Under the middle of a storage bench a 30 mm square steel post carries load to the floor, and this part spreads that load into the case and holds the post on. Its centre is the post's axis; above it lies a 15 mm fibreboard floor with four 3 mm pilot holes at ±22 mm both ways, for 4.2 × 13 mm screws with 8 mm heads, driven from below beside the post. Sitters press down with 1,500 N, dragging the empty bench adds about 40 N sideways at floor level, 125 mm below the board, and 10,000 are needed a year.

A square of 3 mm DC01 steel, 64 mm a side, spreads 1,500 N over about 4,000 mm²: under 0.4 MPa on the board. It also leaves the 13 mm screws 10 mm of grip, safely inside 15 mm of board.

The screws sit at the corners, diagonal to the post. Each axis is about 10 mm from the post's corner, so a head of 4 mm radius leaves room for weld and screwdriver. There is 10 mm from each axis to the plate's edges.

Dragging gives 40 × 125 = 5,000 N·mm. Two screws 44 mm from the other pair resist it with about 57 N each.

The holes are 4.8 mm, so the screws pass freely and pull the plate tight. The corners have a 5 mm radius. The plate is stamped, tumbled, welded to the post and powder coated.

The model, in OpenSCAD:

```openscad
// Foot plate.

$fn = 96;

plate = 3;
foot_plate = 64;
foot_plate_r = 5;
foot_pitch = 44;
foot_hole_d = 4.8;

eps = 0.01;

difference() {
    linear_extrude(plate)
        offset(r = foot_plate_r)
            square(foot_plate - 2 * foot_plate_r, center = true);

    for (x = [-1, 1], y = [-1, 1])
        translate([x * foot_pitch / 2, y * foot_pitch / 2, -eps])
            cylinder(d = foot_hole_d, h = plate + 2 * eps);
}
```
